- One of a pair of supports that hold two insulating bases inside a sheet-steel switch box.
- Datum: the axis of the switch's swinging frame, which pivots on a 6 mm spigot through the side wall and this part.
- The bases bear from the duct side, in a plane 20 mm behind the axis, from 66 mm below it to 107 above. Their M4 screws are 9.5 mm from the side wall, at 56.5 below and 42 and 93 above. They turn into M4 square weld nuts, 7 mm across, on this part's face away from the bases.
- The frame's arm ends its swing against this part, 3.4 to 6.4 mm from the wall, at 42 to 49 below and 77 to 87 above.
- A spring loop 9 mm wide, centred 4.9 mm from the wall, sweeps 26 to 32 mm above the axis, from 24 mm in front of the bases' plane outwards.
- Plugging in presses the upper base on with up to 260 N.
- 2,000 a year, indoors.

An angle suits this: one leg welds to the side wall and the other is a ledge for the bases. I laser-cut and bend it from 1.5 mm DC01, which spot-welds to the wall and takes the same paint.

The ledge is 14.5 mm wide and 173 mm long, enough for both bases, so the 260 N push lands on it as spread pressure. It also gives the swinging arm its stops at both ends. Three 5 mm holes take the M4 screws; there are two further holes, of 4.2 and 6 mm.

The other leg is 32 mm deep, so the pivot's 6.1 mm hole passes through rail and wall together and the spigot bears on both sheets. The spring loop comes within 0.4 mm of the wall and would foul the 1.5 mm leg by 1.1. A notch 20 mm long and 9 deep lets it through.

The model, in FreeCAD:

```python
"""Left rail. The constants are places in the whole box.
The solid's origin is its outer corner at the lower end; the pivot axis lies at y = 20, z = 66 from there."""

import FreeCAD as App
import Part
from FreeCAD import Vector

T = 1.5
WALL_X = 90.5  # inside of the side walls
RAIL_Y, RAIL_W, RAIL_LEG, RAIL_Z = 50, 14.5, 32, (129, 302)
RAIL_NOTCH = (225, 20, 9)  # z of its middle, length and depth: the spring's loop swings through it
FIX_X, LOAD_FIX_Z, LINE_FIX_Z = 81, 138.5, (237, 288)
SPARE_HOLES = ((201, 4.2), (191, 6))
PIVOT_Y = 70
PIVOT_Z = 195
SPIGOT_D = 6


def bent(w, leg, t, height):
    """Upright angle of sheet with its outer corner on the z axis; the inside radius is t."""
    points = [(0, 0), (0, leg), (-t, leg), (-t, t), (-w, t), (-w, 0), (0, 0)]
    section = Part.Face(Part.makePolygon([Vector(x, y, 0) for x, y in points]))
    angle = section.extrude(Vector(0, 0, height))
    for x, y, r in ((-t, t, t), (0, 0, 2 * t)):
        corner = Vector(x, y, height / 2)
        angle = angle.makeFillet(r, [e for e in angle.Edges if e.CenterOfMass.isEqual(corner, 1e-4)])
    return angle


hand = -1

low, high = RAIL_Z
rail = bent(RAIL_W, RAIL_LEG, T, high - low)

cuts = []
for z, d in (*SPARE_HOLES, *[(z, 5) for z in (LOAD_FIX_Z, *LINE_FIX_Z)]):
    cuts.append(Part.makeCylinder(d / 2, 3 * T, Vector(FIX_X - WALL_X, -T, z - low), Vector(0, 1, 0)))
cuts.append(Part.makeCylinder(SPIGOT_D / 2 + 0.05, 3 * T,
                              Vector(-2 * T, PIVOT_Y - RAIL_Y, PIVOT_Z - low), Vector(1, 0, 0)))
if hand < 0:
    z, length, depth = RAIL_NOTCH
    notch = Part.makeBox(T, 2 * depth, length, Vector(-T, RAIL_LEG - depth, z - low - length / 2))
    cuts.append(notch.makeFillet(2, [e for e in notch.Edges if abs(e.Length - T) < 1e-4]))
rail = rail.cut(cuts)

result = rail if hand > 0 else rail.mirror(Vector(0, 0, 0), Vector(1, 0, 0))
Part.show(result)
```
